Design the moving front half of a round robot vacuum cleaner's side wall. It slides straight back 4 mm when it meets furniture, and may swing 1.5 degrees. Origin: robot's axis at floor level, y forward.

- Outside continues the body: radius 145 at z 26, 143.3 at z 51.5, 141.4 at z 65.5
- Fixed wall behind it: radius 134.5; fixed rear wall starts at y -1
- Upper guide: deck at z 62, under a cap whose rim is at z 65.2 and reaches from radius 121.4 to 128
- It may lift 0.7 mm
- Below, a separate strip that hooks under the base meets it at z 16, with 2.9 mm screw holes on radius 141.6 at 12, 79, 101 and 168 degrees from +x
- Two levers, z 21 to 25, press forward at x ±54 on a face of radius 142.5, 0.8 to 1 N each
- Blow: 2.2 kg at 0.21 m/s
- 100,000 a year

The blow is 0.5 x 2.2 x 0.21² = 0.05 J. The levers take at most 2 x 1 N x 4 mm = 0.008 J of it, so some 0.04 J is left when the bumper reaches the end of its travel. If wall and hooks then give 1 mm, the force peaks near 2 x 0.04 / 0.001 = 80 N. Midway between the two front screws, 54 mm apart, that bends the wall with 80 x 54 / 4 = 1080 N mm. Over 50 x 2.5² / 6 = 52 mm³ this is 21 MPa, and PC-ABS yields at about 50 MPa. A wall 2.5 mm thick suits that.

The top turns inward into a flange that slides on the deck under the cap. Its inner edge is at radius 126, so it is still 0.6 mm clear of the cap's foot after 4 mm of travel. The flange thins toward that edge: pushed back and lifted 0.7 mm, it still passes under the rim.

The ends stand at y 3.5, which leaves room for the full straight travel before the rear wall. Four columns inside the wall take the strip's screws in 2.1 mm pilot holes 12 mm deep. The columns merge with the wall and stay clear of the fixed wall behind.

Everything inside opens downward, so one core forms it without slides.

CAD program (build123d, mm):

```python
"""Bumper."""

import math
from build123d import *

RADIUS, TOP = 145, 70
SEAM, DECK, CREST = 26, 62, 67
WALL = 2.5
RIB_DRAFT = 0.6
LEAD_IN = 0.3
SHOULDER = ((143.3, 51.5), (141.4, 65.5))
CROWN = ((140.6, CREST - 0.25), (139.1, CREST - 0.15))
BUMPER_END = 3.5
FLANGE_R = 126
BUMPER_LOW = 16
STRIP_SCREWS, STRIP_SCREW_R = (12, 79, 101, 168), 141.6
PILOT = 2.1
ADD, CUT, KEEP = Mode.ADD, Mode.SUBTRACT, Mode.INTERSECT


def polar(r, angle, about=(0, 0)):
    return (about[0] + r * math.cos(math.radians(angle)), about[1] + r * math.sin(math.radians(angle)))


def figure(*path):
    """A closed outline. A step is a corner, or a pair of points: the middle and the end of an arc."""
    with BuildSketch() as sketch:
        with BuildLine():
            at = path[0]
            for step in (*path[1:], path[0]):
                if isinstance(step[0], tuple):
                    ThreePointArc(at, *step)
                    at = step[1]
                elif math.dist(at, step) > 1e-6:
                    Line(at, step)
                    at = step
        make_face()
    return sketch.sketch


def slab(outlines, z0, z1, draft=0, mode=ADD, on=Plane.XY):
    """Extrudes outlines that lie at z0 to z1; they narrow by the draft on the way."""
    solids = []
    for outline in outlines if isinstance(outlines, list) else [outlines]:
        solid = extrude(outline, abs(z1 - z0), dir=(0, 0, 1), taper=draft, mode=Mode.PRIVATE)
        solids += (on.location * Pos(0, 0, z0) * (solid if (solid.center().Z > 0) == (z1 > z0) else solid.mirror(Plane.XY))).solids()
    add(solids, mode=mode)


def turned(*path, at=((0, 0),), mode=ADD, on=Plane.XY, arc=360, start=0):
    """Revolves a section (r, z) about z, at each of the points."""
    solid = revolve(Plane.XZ * figure(*path), Axis.Z, arc, mode=Mode.PRIVATE).solid()
    add([on.location * Pos(*p) * Rot(0, 0, start) * solid for p in at], mode=mode)


def posts(points, d, z0, z1, draft=0, mode=ADD, on=Plane.XY, tip=0):
    """Round posts or pockets of diameter d at z0, narrowing toward z1, where they may have a chamfer."""
    r, way = d / 2 - abs(z1 - z0) * math.tan(math.radians(draft)), math.copysign(1, z1 - z0)
    turned((0, z0), (d / 2, z0), (r, z1 - way * tip), (r - tip, z1), (0, z1), at=points, mode=mode, on=on)


def bores(points, d, z0, z1, on=Plane.XY, lead=LEAD_IN, draft=0):
    """Holes from z0 to z1, with a lead-in at z0; with draft, d holds half way."""
    way, taper = math.copysign(lead, z1 - z0), abs(z1 - z0) / 2 * math.tan(math.radians(draft))
    turned((0, z0), (d / 2 + taper + lead, z0), (d / 2 + taper, z0 + way), (d / 2 - taper, z1), (0, z1), at=points, mode=CUT, on=on)


def pilots(points, d, z0, deep):
    """Cored holes for tapping screws; they run down from z0 if deep is negative."""
    bores(points, d, z0, z0 + deep, draft=RIB_DRAFT)


STRIP_BOSSES = [polar(STRIP_SCREW_R, angle) for angle in STRIP_SCREWS]


def bumper_plan():
    """The front half, with the slanted and rounded ends of the flange."""
    end = [(RADIUS + 5, BUMPER_END), (FLANGE_R + 9, BUMPER_END), (FLANGE_R - 0.3, BUMPER_END + 3.9), (FLANGE_R - 1.5, BUMPER_END + 14)]
    with BuildSketch() as sketch:
        add(figure(*end, *[(-x, y) for x, y in reversed(end)], (-RADIUS - 5, RADIUS + 5), (RADIUS + 5, RADIUS + 5)))
        fillet([v for v in sketch.vertices() if abs(v.X) < RADIUS and v.Y < end[3][1] - 1], 3)
    return sketch.sketch


with BuildPart() as bumper:
    turned((RADIUS + 0.2, BUMPER_LOW), (RADIUS, SEAM), SHOULDER, CROWN, ((133, 64.5), (FLANGE_R + 0.4, DECK + 1.7)), (FLANGE_R, DECK + 1.3), (FLANGE_R, DECK), (133, DECK), (136.5, DECK + 1),
           (139.2, DECK + 1), ((SHOULDER[0][0] - WALL, SHOULDER[0][1]), (RADIUS - WALL, SEAM)), (RADIUS - WALL + 0.2, BUMPER_LOW), arc=180)
    slab(bumper_plan(), BUMPER_LOW, TOP, RIB_DRAFT, KEEP)
    # Screw columns for the strip
    with BuildPart():
        posts(STRIP_BOSSES, 6.2, DECK + 1.5, BUMPER_LOW, RIB_DRAFT)
        turned((0, BUMPER_LOW), (RADIUS - 0.6, BUMPER_LOW), (SHOULDER[0][0] - 1, SHOULDER[0][1]), (140.5, DECK + 1.5), (0, DECK + 1.5), mode=KEEP)
    pilots(STRIP_BOSSES, PILOT, BUMPER_LOW, 12)

result = bumper.part
```
